This cover closes a micro servo's gearbox, carries its output and mounts it. Datum: centre of the lower joint face, X toward the output, Z up.

- Case below: 23×11.5 mm; its lip is 0.5 high and 0.45 thick, set 0.55 in from the outside, along 5.2 mm of the ends and 16.4 mm of the sides.
- Tapping screws: four, 1.2 mm, at X ±10.1, Y ±4.35, tips at Z 3.8 (−X end) and 3.4.
- Bracket: face at Z 0, 2 mm screws 27.6 apart.
- Output gear, X 5.75: Ø8.66 to Z 7.3; a 30° lug, R4.4, to Z 8.05; shoulder Ø4.8 to Z 8.1; then a Ø4 journal, pushing about 50 N sideways with a link's pull on the lever. Stop it 100° either side of +X, against 0.177 N·m.
- Below it: a gear Ø9.22 to Z 1.
- Pin, X 0.25: Ø1 to Z 8.9, pushing 31 N. Its gear is Ø8.66 to Z 2.9, then Ø3.66 to Z 7.4.
- A lever turns above Z 10.6.

Dusty air, grease inside; 500,000 a year.

The cover is one ABS moulding, because bearing, pin socket and stops must keep their places relative to each other. It parts under the tabs, and the core forms the whole inside.

A tower of R5.65 follows the output gear, and an R3.2 lobe blended into it covers the pin. The bearing is a 4.06 mm bore. A collar lengthens it to 1.5 mm, so 50 N over about 4 × 1.35 mm is only 9 MPa. The pin's socket ends only 0.2 mm below the tower's top, so a small pip thickens the roof over it. A boss round the socket stops the gear below from rising.

Two 35° stops hang from the tower's ceiling, with faces at ±115°. A lug 15° to each side of its middle therefore stops at 100°. Stall torque would press them at about 46 MPa, so they are for rare contact.

The tabs are 2 mm thick with 2.2 mm holes. Screw posts of R1.35 have 0.95 mm pilots. Over the other end are a shallow panel and a dimple.

The part in CadQuery (millimetres):

```python
"""Top cover. Heights are from the servo's base: the lower joint face, Z 0 in the brief, is at Z 15 here."""

import math
import cadquery as cq

CASE_L, CASE_W, CASE_R = 23.0, 11.5, 0.8
WALL, DECK_T, ROOM_R = 1.0, 1.25, 0.3
DRAFT = 0.5
HIGH_JOINT = 15.0
DECK_Z, DECK_EDGE = 20.7, 0.3
TAB_SPAN, TAB_T, TAB_R = 31.6, 2.0, 1.3
MOUNT_PITCH, MOUNT_D = 27.6, 2.2  # micro servo mounting, for 2 mm screws
TOWER_Z, TOWER_R, LOBE_R, LOBE_BLEND = 24.2, 5.65, 3.2, 2.5
TOWER_EDGE, TOWER_FOOT = 0.35, 0.25
COLLAR_D, COLLAR_H = 5.3, 0.5
PIP_D, PIP_H = 1.7, 0.5
PANEL_X, PANEL_L, PANEL_W, PANEL_DEPTH = -7.3, 6.8, 9.8, 0.15
DIMPLE_D, DIMPLE_DEPTH = 2.8, 0.6
LIP_T = 0.45
LIP_H = 0.5
LIP_PLAY = 0.05
LIP_END = 5.2
LIP_SIDE = 16.4
LEAD_IN = 0.1
END_PLAY, TOP_PLAY = 0.05, 0.1  # under each idling gear, and over the second, third and output gears
CLEAR = 0.15  # where faces must not meet, so that the case closes on its joints
SCREW_INSET = 1.4
SCREW_X, SCREW_Y = CASE_L / 2 - SCREW_INSET, CASE_W / 2 - SCREW_INSET
MOTOR_SCREWS = [(-SCREW_X, -SCREW_Y), (-SCREW_X, SCREW_Y)]
OUTPUT_SCREWS = [(SCREW_X, -SCREW_Y), (SCREW_X, SCREW_Y)]
CASE_SCREWS = MOTOR_SCREWS + OUTPUT_SCREWS
SCREW_PILOT_D = 0.95
SCREW_PILOT_Z = 19.4
TOP_POST_R = 1.35
OUTPUT_X, CENTRES = (CASE_L - CASE_W) / 2, 5.5
PIN_X = OUTPUT_X - CENTRES
FACE_1, FACE_2, FACE_3, FACE_4, WHEEL_GAP = 0.7, 1.45, 1.7, 4.2, 0.2
FLOOR_Z = 13.5
GEAR_1_Z = FLOOR_Z + CLEAR
GEAR_2_Z = GEAR_1_Z + FACE_1 + WHEEL_GAP
GEAR_3_Z = GEAR_2_Z + FACE_2 + WHEEL_GAP
OUTPUT_Z = GEAR_3_Z + FACE_3 + WHEEL_GAP
GEAR_3_TOP = OUTPUT_Z + FACE_4 + 2 * END_PLAY
TOWER_ROOM_R = 4.65
LOBE_ROOM_R = 2.1
DECK_CEILING, TOWER_CEILING = DECK_Z - DECK_T, TOWER_Z - WALL
PIN_D, PIN_L, PIN_Z, PIN_PRESS, PIN_BOSS_D = 1.0, 11.2, 12.7, 0.01, 2.6  # hardened dowel pin, m6
PIN_SOCKET_D, PIN_SOCKET_Z = PIN_D + PIN_PRESS, PIN_Z + PIN_L + TOP_PLAY
SPLINE_TOP = 27.9
JOURNAL_D, JOURNAL_PLAY, SHOULDER_D = 4.0, 0.06, 4.8
TRAVEL = 100
LUG_ANGLE = 30
STOP_ANGLE = 35
LUG_H = TOWER_CEILING - OUTPUT_Z - FACE_4 - CLEAR


def level(z, x=0.0):
    return cq.Workplane("XY", origin=(x, 0, z))


def polar(r, degrees):
    return r * math.cos(math.radians(degrees)), r * math.sin(math.radians(degrees))


def mouth_at(part, z, d):
    return part.edges("%CIRCLE").filter(lambda e: abs(e.Center().z - z) < 1e-4 and abs(e.radius() - d / 2) < 0.005)


def rounded(length, width, corner):
    return cq.Sketch().rect(length, width).vertices().fillet(corner).reset()


def room_outline(post_r):
    """The room between the walls and the corner posts."""
    return (
        cq.Sketch()
        .rect(CASE_L - 2 * WALL, CASE_W - 2 * WALL)
        .push(CASE_SCREWS)
        .circle(post_r, mode="s")
        .reset()
        .clean()
    )


def lip_outline(play):
    """The inner half of the four walls, between the posts."""
    return (
        cq.Sketch()
        .rect(CASE_L - 2 * (WALL - LIP_T - play), LIP_END + 2 * play)
        .rect(LIP_SIDE + 2 * play, CASE_W - 2 * (WALL - LIP_T - play))
        .clean()
    )


def tower_outline(z):
    """The tower and its lobe, joined by two hollow blends."""
    far, near = TOWER_R + LOBE_BLEND, LOBE_R + LOBE_BLEND
    along = (near**2 - far**2 + CENTRES**2) / (2 * CENTRES)
    tower, lobe = cq.Vector(OUTPUT_X, 0), cq.Vector(PIN_X, 0)
    blends = [lobe + cq.Vector(along, side * math.sqrt(near**2 - along**2)) for side in (-1, 1)]
    on_tower = [tower + (b - tower) * (TOWER_R / far) for b in blends]
    on_lobe = [lobe + (b - lobe) * (LOBE_R / near) for b in blends]
    hollows = [b + ((t + n) * 0.5 - b).normalized() * LOBE_BLEND for b, t, n in zip(blends, on_tower, on_lobe)]
    return (
        level(z)
        .moveTo(on_tower[0].x, on_tower[0].y)
        .threePointArc((OUTPUT_X + TOWER_R, 0), on_tower[1].toTuple()[:2])
        .threePointArc(hollows[1].toTuple()[:2], on_lobe[1].toTuple()[:2])
        .threePointArc((PIN_X - LOBE_R, 0), on_lobe[0].toTuple()[:2])
        .threePointArc(hollows[0].toTuple()[:2], on_tower[0].toTuple()[:2])
        .close()
    )


def sector(z, inner, outer, middle, angle, x=0.0):
    start, end = middle - angle / 2, middle + angle / 2
    return (
        level(z, x)
        .moveTo(*polar(inner, start))
        .lineTo(*polar(outer, start))
        .threePointArc(polar(outer, middle), polar(outer, end))
        .lineTo(*polar(inner, end))
        .threePointArc(polar(inner, middle), polar(inner, start))
        .close()
    )


tower_root = DECK_Z - 2 * DECK_EDGE
bearing_d, thrust_z = JOURNAL_D + JOURNAL_PLAY, GEAR_3_TOP + TOP_PLAY

tower = tower_outline(tower_root).extrude(TOWER_Z - tower_root, taper=DRAFT).faces(">Z").edges().fillet(TOWER_EDGE)

# blend from the deck to the tower, as far as the deck is flat
foot = (
    tower.union(level(tower_root).rect(2 * CASE_L, 2 * CASE_W).extrude(DECK_Z - tower_root))
    .edges()
    .filter(lambda e: e.geomType() != "LINE" and abs(e.Center().z - DECK_Z) < 1e-4)
    .fillet(TOWER_FOOT)
    .intersect(
        level(tower_root)
        .placeSketch(rounded(CASE_L - 2.5 * DECK_EDGE, CASE_W - 2.5 * DECK_EDGE, CASE_R))
        .extrude(DECK_Z + 2 * TOWER_FOOT - tower_root)
    )
)

tabs = (
    level(HIGH_JOINT)
    .placeSketch(rounded(TAB_SPAN, CASE_W, TAB_R))
    .extrude(TAB_T, taper=DRAFT)
    .faces(">Z")
    .edges()
    .fillet(DECK_EDGE)
)

# for the wheels, the output gear and the last pinion
tower_room = (
    cq.Sketch()
    .push([(OUTPUT_X, 0)])
    .circle(TOWER_ROOM_R)
    .reset()
    .push([(PIN_X, 0)])
    .circle(LOBE_ROOM_R)
    .reset()
    .clean()
)
room = (
    level(HIGH_JOINT)
    .placeSketch(room_outline(TOP_POST_R))
    .extrude(DECK_CEILING - HIGH_JOINT, taper=DRAFT)
    .faces(">Z")
    .edges()
    .fillet(ROOM_R)
    .union(
        level(DECK_CEILING - WALL)
        .placeSketch(tower_room)
        .extrude(TOWER_CEILING - DECK_CEILING + WALL, taper=DRAFT)
    )
    .faces(">Z")
    .edges()
    .fillet(ROOM_R)
)

cover = (
    level(HIGH_JOINT)
    .placeSketch(rounded(CASE_L, CASE_W, CASE_R))
    .extrude(DECK_Z - HIGH_JOINT, taper=DRAFT)
    .faces(">Z")
    .edges()
    .fillet(DECK_EDGE)
    .union(tabs)
    .union(tower)
    .union(foot)
)

# Collar round the output, and the pip over the pin's socket
collar = level(TOWER_Z, OUTPUT_X).circle(COLLAR_D / 2).extrude(COLLAR_H, taper=20)
pip = level(TOWER_Z, PIN_X).circle(PIP_D / 2).extrude(PIP_H, taper=5).faces(">Z").edges().fillet(DECK_EDGE)
cover = cover.union(collar).union(pip)

cover = cover.cut(room)
cover = cover.cut(level(HIGH_JOINT).placeSketch(lip_outline(LIP_PLAY)).extrude(LIP_H + CLEAR))

# Thrust boss over the third gear, and two stops for the output gear's lug
cover = cover.union(level(TOWER_CEILING, PIN_X).circle(PIN_BOSS_D / 2).extrude(thrust_z - TOWER_CEILING, taper=10))
for side in (-1, 1):
    middle = side * (TRAVEL + (LUG_ANGLE + STOP_ANGLE) / 2)
    stop = sector(TOWER_CEILING, SHOULDER_D / 2 + CLEAR, TOWER_ROOM_R + LEAD_IN, middle, STOP_ANGLE, OUTPUT_X)
    cover = cover.union(stop.extrude(-LUG_H))

# Sunk panel and dimple over the motor, backed by a boss
cover = (
    cover.union(level(DECK_CEILING, PANEL_X).circle(DIMPLE_D / 2 + WALL).extrude(-DIMPLE_DEPTH, taper=20))
    .cut(
        level(DECK_Z, PANEL_X)
        .placeSketch(rounded(PANEL_L, PANEL_W, CASE_R / 2))
        .extrude(-PANEL_DEPTH, taper=10)
    )
    .cut(level(DECK_Z - PANEL_DEPTH, PANEL_X).circle(DIMPLE_D / 2).extrude(-DIMPLE_DEPTH, taper=10))
)

# Output bearing and mounting holes
cover = cover.cut(level(HIGH_JOINT, OUTPUT_X).circle(bearing_d / 2).extrude(SPLINE_TOP - HIGH_JOINT)).cut(
    level(HIGH_JOINT)
    .pushPoints([(-MOUNT_PITCH / 2, 0), (MOUNT_PITCH / 2, 0)])
    .circle(MOUNT_D / 2)
    .extrude(SPLINE_TOP - HIGH_JOINT)
)

# Pin socket and screw pilots
cover = cover.cut(level(HIGH_JOINT, PIN_X).circle(PIN_SOCKET_D / 2).extrude(PIN_SOCKET_Z - HIGH_JOINT)).cut(
    level(HIGH_JOINT).pushPoints(CASE_SCREWS).circle(SCREW_PILOT_D / 2).extrude(SCREW_PILOT_Z - HIGH_JOINT)
)
mouths = mouth_at(cover, HIGH_JOINT, SCREW_PILOT_D).vals() + mouth_at(cover, thrust_z, PIN_SOCKET_D).vals()
cover = cover.newObject(mouths).chamfer(1.5 * LEAD_IN)
cover = mouth_at(cover, TOWER_CEILING, bearing_d).chamfer(1.5 * LEAD_IN)

result = cover
```
